On the right end of a 3D printer's moving bridge, this part joins the cross beam to its slide block and carries a belt motor. From the motor's axis, x points outward and y along the travel. The beam is 20 mm wide, has an M5 slot on y = 0 and ends at x = 42. The block, 27 x 45.4 mm and flush with the beam's top, has M3 threads on a 20 mm square around x = 60. The motor stands on four M3 pillars on a 31 mm square, and its belt pulls with up to 85 N. The head's slide must be stopped at x = -22.3. At the end of the bridge's travel the block meets a stop, and an inductive switch for 4 mm on steel, recessed 0.5 mm in that stop at x = 60, must detect this part. The bridge and head weigh 3.5 kg; five parts are needed a year.

The switch decides the material. On aluminium its 4 mm range falls to roughly 1.6 mm, too close to the gap here, so the plate is S235 steel, zinc plated.

It is 44 mm wide, and each edge lies 0.7 mm inside the block's end. The block therefore meets the stop first, and the switch sees steel at 0.7 + 0.5 = 1.2 mm.

The plate runs from x = -22.3, where its edge stops the head's slide, to x = 74, just past the block. Two M5 screws at x = -13 and 18 hold it to the beam, between the motor's pillars.

With the head at this end about 22 N hangs on the block, 42 mm beyond the outer screw. Beside that screw's hole 38.5 mm of width remains, so 4.76 mm plate sees 22 x 42 / (38.5 x 4.76² / 6) = 6.4 MPa. The blank is laser-cut, and the 3.4 mm holes are drilled.

The model, in CadQuery:

```python
"""Motor end plate. Here x runs from the middle of the bridge, so the motor's axis is at x = 350."""

import cadquery as cq

THICK = 4.76
CLEAR = {3: 3.4, 4: 4.5, 5: 5.5}
GRID = 20
HALF = GRID / 2
WIDTH = 840
POST_X = WIDTH / 2 - HALF
NEMA_PITCH = 31
NEMA_HOLES = [(i * NEMA_PITCH / 2, j * NEMA_PITCH / 2) for i in (-1, 1) for j in (-1, 1)]
BLOCK_L = 45.4
BLOCK_HOLES = [(i * 10, j * 10) for i in (-1, 1) for j in (-1, 1)]
TRAVEL = 610
X_PULLEY_X = 350
END_PLATE_IN, END_PLATE_OUT, END_PLATE_HALF = TRAVEL / 2 + BLOCK_L / 2, 424, 22
BRIDGE_BOLTS = (337, 368)


def box_points(x0, x1, y0, y1):
    return [(x0, y0), (x1, y0), (x1, y1), (x0, y1)]


def flat_plate(points, thick, holes, radius=3):
    """Laser-cut plate; holes by diameter. Tapped holes have their thread's diameter."""
    plate = (
        cq.Workplane("XY")
        .polyline(points)
        .close()
        .extrude(thick)
        .edges("|Z")
        .fillet(radius)
        .faces(">Z")
        .workplane(origin=(0, 0, 0))
    )
    for d, centres in holes.items():
        plate = plate.pushPoints(centres).hole(d)
    return plate


def shifted(points, by):
    return [(x + by[0], y + by[1]) for x, y in points]


holes = {CLEAR[3]: shifted(BLOCK_HOLES, (POST_X, 0)) + shifted(NEMA_HOLES, (X_PULLEY_X, 0))}

result = flat_plate(
    box_points(END_PLATE_IN, END_PLATE_OUT, -END_PLATE_HALF, END_PLATE_HALF),
    THICK,
    {CLEAR[5]: [(x, 0) for x in BRIDGE_BOLTS], **holes},
)
```
